This is the moving part of a solenoid vacuum valve, which opens by 5 mm. Heights are from the seat, with the valve shut.

- Seat: a ring 16 to 16.6 mm across. A rubber disc, 21 x 2 mm with a 6.2 mm hole, must press on it, squeezed by 0.25 mm.
- Bellows: 22 mm outside, 15 mm bore, from 8 to 45 mm. It needs a tight joint to your part. Outside it is vacuum, inside it air, which must get in and out as the valve moves.
- Spring, inside the bellows: 11.5 mm outside, 9.1 mm bore, from 11 to 48 mm; 20 N shut, 27 N open.
- Guide: 8 mm bore, from 48 to 57.5 mm.
- Solenoid armature: an M4 stud, seated at 60 mm. It pulls with 65 N, rising to 120.

Stay within 28 mm diameter, as the outlet tube ends beside you. The chamber may be vented while the pump line is still under vacuum; the valve must then stay shut. Oxygen passes through. Quantity: 200 a year.

Rubber, bellows, spring and armature must stay in line, so disc and stem are one piece, turned from stainless steel 304. That also takes brazing to the bellows.

The disc is 25 mm across and 8 mm thick. A recess 1.75 mm deep holds the 2 mm rubber, which stands 0.25 mm proud for the seat to press in. A 6 mm boss in the middle takes the washer of an M3 screw, so tightening it can't crush the rubber.

Above the disc a collar of 14.9 x 3 mm fits into the bellows, and the spring stands on its end. The stem is 7.92 mm, for 0.08 mm of play in the guide, and has an M4 thread in its end. A flat along its upper 32 mm lets the bellows breathe through the guide, open or shut.

With the chamber vented, air lifts the disc with 209 mm² x 0.1 = 21 N. In the bellows it pushes back on about 269 mm² with 27 N. With the spring, 26 N keep the valve shut.

The part in CadQuery (millimetres):

```python
"""Poppet. Shut, with the seat at z = 0. The bellows is wider than the seat, so the atmosphere helps to seal; it breathes along the stem's flat."""

import cadquery as cq

PITCH = {2.5: 0.45, 3: 0.5, 4: 0.7, 5: 0.8, 6: 1}  # ISO 261
LEAD_IN = 0.5
POPPET_D, POPPET_T, STEM_D, STEM_END, STEM_TAP = 25, 8, 8, 60, 10  # from the seat
SEAT_DISC_D, SEAT_DISC_T, SEAT_BITE, SEAT_DISC_TAP, SEAT_BOSS, SEAT_DISC_PLAY = 21, 2, 0.25, 8.5, 6, 0.2
BRAZE_LAP, BRAZE_PLAY = 3, 0.1  # spigots on which the bellows are brazed
VALVE_BELLOWS_BORE = 15
SLIDING_PLAY = 0.08
STEM_FLAT_L = 32
SHAFT_FLAT = 0.5


def tap_drill(d):
    return round(20 * (d - PITCH[d])) / 20


def tapped(body, face, d, depth):
    """Blind threads, drilled three pitches deeper."""
    return (
        body.faces(face).workplane(origin=(0, 0, 0)).hole(d, depth)
        .faces(face).workplane(origin=(0, 0, 0)).hole(tap_drill(d), depth + 3 * PITCH[d])
    )


recess = SEAT_DISC_T - SEAT_BITE
poppet = (
    cq.Workplane("XY")
    .circle(POPPET_D / 2).extrude(POPPET_T)
    .faces(">Z").workplane()
    .circle((VALVE_BELLOWS_BORE - BRAZE_PLAY) / 2).extrude(BRAZE_LAP)
    .faces(">Z").workplane()
    .circle((STEM_D - SLIDING_PLAY) / 2).extrude(STEM_END - POPPET_T - BRAZE_LAP)
    .faces("<Z or >Z").edges().chamfer(LEAD_IN)
)

# A flat toward -y
flat = (
    cq.Workplane("XY", origin=(0, -STEM_D, STEM_END - STEM_FLAT_L))
    .box(2 * STEM_D, STEM_D / 2 + SHAFT_FLAT, STEM_FLAT_L, centered=(True, False, False))
)
poppet = poppet.cut(flat)

poppet = tapped(poppet, "<Z", 3, SEAT_DISC_TAP)
poppet = tapped(poppet, ">Z", 4, STEM_TAP)

# the washer is drawn down on this boss, not on the rubber
seat = (
    cq.Workplane("XY")
    .circle((SEAT_DISC_D + SEAT_DISC_PLAY) / 2)
    .circle(SEAT_BOSS / 2)
    .extrude(recess)
)

result = poppet.cut(seat)
```
